Twelve M10 socket screws of class 12.9 clamp a robot's cast-aluminium wrist housing to its reducer, with up to 55 kN each. Their 16 mm heads would sink into the casting, which bears about 200 MPa, so something must spread the load. The screws stand on a 108 mm circle, in a round recess 130 mm across and 8 mm deep, about a 60 mm central bore. Slurry can reach the recess. One is needed per robot, 100 a year.

Under a bare head the pressure is 55 kN on 106 mm², about 520 MPa, more than twice what the casting bears. One common ring under all the heads solves this with a single loose part.

At 4 mm thick, the load spreads at 45° from a 16 mm head to a circle of about 24 mm. Less the hole and the slivers beyond the ring's edges, that leaves some 330 mm², or 165 MPa on the aluminium.

The ring itself still sees 520 MPa under the heads. S235 bears only about 490, so it is S355.

It is 128 mm outside, which drops into the recess with 1 mm all round, and 86 mm inside, with twelve 11 mm holes. Laser cutting makes it in one pass. Tumbling takes off the burrs that would hold it off its seat, and zinc guards it from the slurry.

The part in FreeCAD (millimetres):

```python
"""Cheek ring."""

import math

import FreeCAD as App
import Part
from FreeCAD import Vector

CLEARANCE = {3: 3.4, 4: 4.5, 5: 5.5, 6: 6.6, 8: 9, 10: 11, 12: 13.5, 16: 17.5, 20: 22, 24: 26}
R5_CARRIER_RING = (108, 12)  # pcd, count
CHEEK_RING_T = 4
CENTRE = ((0, 0),)


def polar(r, angle):
    return r * math.cos(math.radians(angle)), r * math.sin(math.radians(angle))


def circle(ring):
    """The holes of a bolt ring, half a step off the x axis."""
    pcd, count = ring
    return [polar(pcd / 2, (k + 0.5) * 360 / count) for k in range(count)]


def pierced(face, *holes):
    """A flat face with round holes, given as (spots, diameter)."""
    tools = [disc(d, u, v) for spots, d in holes for u, v in spots]
    return face.cut(tools).Faces[0]


def disc(d, u=0, v=0):
    return Part.Face(Part.Wire(Part.makeCircle(d / 2, Vector(u, v, 0))))


def cheek_ring_flat():
    """It spreads the load of the reducer's screws over the cast aluminium."""
    return pierced(disc(128), (CENTRE, 86), (circle(R5_CARRIER_RING), CLEARANCE[10]))


face = cheek_ring_flat()
t = CHEEK_RING_T

result = face.extrude(Vector(0, 0, t))
Part.show(result)
```
